Design the fixed member of a three-member server slide. Lengths run back from the front post's face, depths from this member's back.

- Two rows of 2.5 mm balls, 31.4 mm apart, 5.4 mm deep, up to 48 N each. Along a row the loaded balls are 4 mm apart.
- The moving member comes within 1.7 mm of the back plane, and 2.8 mm within 5 mm of mid-height. A tab of its own, at mid-height, comes to 2.15 mm and travels between 385 and 691 mm.
- A ball cage, its web 2.2 to 2.6 mm deep at mid-height and down to 1.15 mm on either side, must stop with its front edge at 85 mm.
- A 4.5 mm sprung pin must drop in at 418 mm and lock; its tip comes to 1.25 mm deep.
- A front bracket (eight 4 mm rivets, 93 to 285 mm back) and a rear stop inside (two, at 772.5 and 781 mm) are fixed to it, flush on both faces.
- A rear bracket slides along the back. Its 7 mm wide tab must stop at 318 mm, and its 5 mm tongue at 725 mm.

Dry indoor air. 200,000 a year.

One constant section does most of the work, so I roll form it from punched 1.0 mm HC420LA, a high-strength low-alloy steel, and zinc plate it. It is a C, 36 mm high and 713.5 mm long. Each flange is bent into a groove of 1.28 mm radius, just over the ball's 1.25 mm, and wraps the ball on both sides.

DC01 is too weak for these flanges. Balls of 48 N every 4 mm, 4.9 mm from the middle of the sheet at the flange's root, bend it with 59 N·mm per millimetre of length. That is about 350 MPa, and DC01 may yield from 140 MPa, so flanges of it could open under load. HC420LA yields from 420 MPa, about a fifth more than they need. It springs back more than DC01, so the rolls must overbend it more.

The middle of the web is set 1 mm inward. That leaves a groove in the back where the rear bracket's tab and tongue can run.

Stops are cut from the same sheet. One tab bends inward to meet the cage at 85 mm. Two bend outward into the groove; the rearmost is bent only once the bracket is on, since it would block the way.

The pin drops into a gap 6 mm long, from 415.5 to 421.5 mm. It can fall 1.25 mm before its final place, so it needs no exact timing. The front bracket's rivet holes are countersunk inside, clear of the moving parts, and the rear stop's in the back, where the rear bracket slides.

CAD program (FreeCAD, mm):

```python
"""Outer member."""

from math import copysign, cos, radians, sin, tan
import FreeCAD as App
import Part
from FreeCAD import Vector

MEMBER = 1.0  # HC420LA sheet: DC01 could yield at the flanges' roots
BEND = 0.5
GROOVE = 1.28
FLANK = 30
BALL_Z = 5.4
OUTER_ROW = 15.7
OUTER_RIB = 2.0
OUTER_Y = (74.5, 788)
MIDDLE_STROKE = 300
POSTS, POSTS_RANGE = 778, (608, 900)  # between the posts' outer faces
BIG_RIVET = 4
BIG_HEAD = 5.3
SLEEVE_RIVETS = [(x, 93 + 64 * i) for i in range(4) for x in (-11.5, 11.5)]
STOP_RIVETS = (772.5, 781)


def mirrored(half):
    return [(-a, *rest) for a, *rest in reversed(half)] + half


def u_slot(root, tip, width, gap, slit=MEMBER, r=0.4):
    """The cut round a tab that hangs at y = root."""
    end = tip + copysign(gap, tip - root)
    return mirrored([(width / 2, tip, r), (width / 2, root, r), (width / 2 + slit, root, r), (width / 2 + slit, end, r)])


def race(row, side, z, r=BEND):
    """The corner at height z on the flank of a raceway that lies on one side of a ball row."""
    apex = (GROOVE + MEMBER / 2) / cos(radians(FLANK))
    return row + side * (apex - abs(z - BALL_Z) * tan(radians(FLANK))), z, r


def ray(start, length, angle, r=0):
    return start[0] + length * cos(radians(angle)), start[1] + length * sin(radians(angle)), r


OUTER_SECTION = mirrored([(5.2, OUTER_RIB - MEMBER / 2, BEND), (6.6, MEMBER / 2, BEND), race(OUTER_ROW, 1, MEMBER / 2),
                          race(OUTER_ROW, 1, BALL_Z, GROOVE), race(OUTER_ROW, 1, 7.6)])
CAGE_STOP_Y, PIN_Y, PIN = 85, 718, 4.5
REAR_TAB_Y = 488
TONGUE_Y = 603
OUTER_TABS = [(79, CAGE_STOP_Y, 5.6, 1, 7.5),  # stops the ball cage; it is set through a hole in the front bracket
              (311, REAR_TAB_Y + POSTS_RANGE[0] - POSTS + 0.3, 3, 1, -9),  # stops the rear bracket's front tab
              (731, TONGUE_Y + POSTS_RANGE[1] - POSTS - 0.1, 3, 1, -9)]  # bent once the rear bracket is on, it stops its tongue
OUTER_CUTS = [u_slot(*tab[:4]) for tab in OUTER_TABS] + [
    u_slot(404, PIN_Y - MIDDLE_STROKE - PIN / 2 - 0.25, 5.6, PIN + 1.5),  # the lock pin drops into its gap 1.25 before the stroke ends
    mirrored([(x, y, 0.4) for x, y in ((1.4, 387), (1.4, 376), (2.8, 375), (2.8, 369), (3.8, 369), (3.8, 379), (2.6, 380), (2.6, 392))])]


def outline(corners):
    """A closed wire through corners (x, y, radius)."""
    points = [Vector(*c[:2]) for c in corners]
    bends = []
    for i, point in enumerate(points):
        r = corners[i][2]
        back = (points[i - 1] - point).normalize()
        ahead = (points[(i + 1) % len(points)] - point).normalize()
        half = back.getAngle(ahead) / 2
        if r:
            start = point + back * (r / tan(half))
            middle = point + (back + ahead).normalize() * (r / sin(half) - r)
            end = point + ahead * (r / tan(half))
            bends.append((start, middle, end))
        else:
            bends.append((point, point, point))
    edges = []
    for i, (start, middle, end) in enumerate(bends):
        edges.append(Part.LineSegment(bends[i - 1][2], start).toShape())
        if corners[i][2]:
            edges.append(Part.Arc(start, middle, end).toShape())
    return Part.Wire(edges)


def section(corners, t):
    """The corners of a sheet of thickness t, whose middle line and inner bend radii are given."""
    points = [Vector(*c[:2]) for c in corners]
    ways = [(b - a).normalize() for a, b in zip(points, points[1:])]
    sides = []
    for side in (1, -1):
        edge = []
        for corner, point, a, b in zip(corners, points, ways[:1] + ways, ways + ways[-1:]):
            shift = side * t / 2 / (1 + a.dot(b))
            r = 0 if a == b else corner[2] + (t if side * a.cross(b).z < 0 else 0)
            edge.append((point.x - (a.y + b.y) * shift, point.y + (a.x + b.x) * shift, r))
        sides.append(edge)
    return sides[0] + sides[1][::-1]


def tab_view(root, tip, rise, z, t):
    way = copysign(1, tip - root)
    knee = (root + way * t, z, t / 2)
    return [(root - way * t, z), knee, ray(knee, abs(tip - knee[0]), 90 - way * (90 - rise))]


def bend_tabs(body, tabs, z, t):
    for root, tip, width, _, rise in tabs:
        flat = Part.makeBox(width, abs(tip - root), 2 * t, Vector(-width / 2, min(root, tip), z - t))
        side = outline(section(tab_view(root, tip, rise, z, t), t))
        side = side.rotated(Vector(0, 0, 0), Vector(1, 1, 1), 120).translated(Vector(-width / 2, 0, 0))
        tab = Part.Face(side).extrude(Vector(width, 0, 0))
        body = body.cut(flat).fuse(tab).removeSplitter()
    return body


def rivet_hole(point, way):
    """A countersunk hole that starts at point and runs along way."""
    shank = Part.makeCylinder((BIG_RIVET + 0.1) / 2, 3 * MEMBER, point, way)
    head = Part.makeCone(BIG_HEAD / 2, 0, BIG_HEAD / 2, point, way)
    return shank.fuse(head)


bent = True

profile = outline(section(OUTER_SECTION, MEMBER)).rotated(Vector(0, 0, 0), Vector(1, 0, 0), 90)
profile = profile.translated(Vector(0, OUTER_Y[0], 0))
member = Part.Face(profile).extrude(Vector(0, OUTER_Y[1] - OUTER_Y[0], 0))
for corners in OUTER_CUTS:
    member = member.cut(Part.Face(outline(corners).translated(Vector(0, 0, -20))).extrude(Vector(0, 0, 40)))

# Rivet holes, countersunk in the floor's upper face and in the rib's lower face
for x, y in SLEEVE_RIVETS:
    member = member.cut(rivet_hole(Vector(x, y, MEMBER), Vector(0, 0, -1)))
for y in STOP_RIVETS:
    member = member.cut(rivet_hole(Vector(0, y, OUTER_RIB - MEMBER), Vector(0, 0, 1)))
if bent:
    member = bend_tabs(member, OUTER_TABS, OUTER_RIB - MEMBER / 2, MEMBER)

result = member.removeSplitter()
Part.show(result)
```
